A hardness tester's microscope has an upright camera port on top. Most users have no camera, so the port needs a cap that keeps dust and room light out and comes off by hand.

- The port is a tube with a bore of 23.2 mm, 30 mm deep, and an outside of 26 mm. Its rim is the datum.
- The machine's cover lies 0.5 mm below the rim. Its hole round the tube is 27 mm wide and runs out to the front in a slot, whose corners lie 15.1 mm from the tube's axis. The cap hides this gap too.
- Part of the microscope's light comes up the tube and shouldn't be thrown back.
- It goes in and out without tools, and leaves the bore unmarked for camera adapters.
- The port points straight up, and nothing pulls on the cap.
- 400 a year, for indoor use.

Since the port points upward, weight alone can hold the cap. It is a solid plug with a thin rim: π/4 x (23.15² x 6 + 32² x 1) x 0.0027 = 9 g. No spring or O-ring is needed.

The plug is 23.15 mm across, 0.05 mm less than the bore, so it slides in by hand and hardly rattles. It reaches 6 mm down, and a 0.5 mm chamfer leads it in.

The rim is 32 mm across. Its 16 mm radius covers the slot's corners at 15.1 mm, which a rim as wide as the tube would leave open. It is 1 mm thick, rests on the tube and stays 0.5 mm clear of the painted cover.

Plug and rim are turned from aluminium bar in one go and parted off. Black anodising swallows most of the light that comes up the tube.

The part in OpenSCAD (millimetres):

```openscad
// Port cap. Its plug lies in the camera tube's mouth; z = 0 on the tube's rim.

$fn = 192;

PORT_CAP_D = 32;
PORT_CAP_T = 1;
PORT_PLUG = 6;
EYE_BORE = 23.2;
EYE_SPIGOT_D = EYE_BORE - 0.05;

r = PORT_CAP_D / 2;
plug = EYE_SPIGOT_D / 2;

rotate_extrude()
    polygon([
        [0, PORT_CAP_T],
        [r - 0.3, PORT_CAP_T],
        [r, PORT_CAP_T - 0.3],
        [r, 0],
        [plug, 0],
        [plug, 0.5 - PORT_PLUG],
        [plug - 0.5, -PORT_PLUG],
        [0, -PORT_PLUG]
    ]);
```
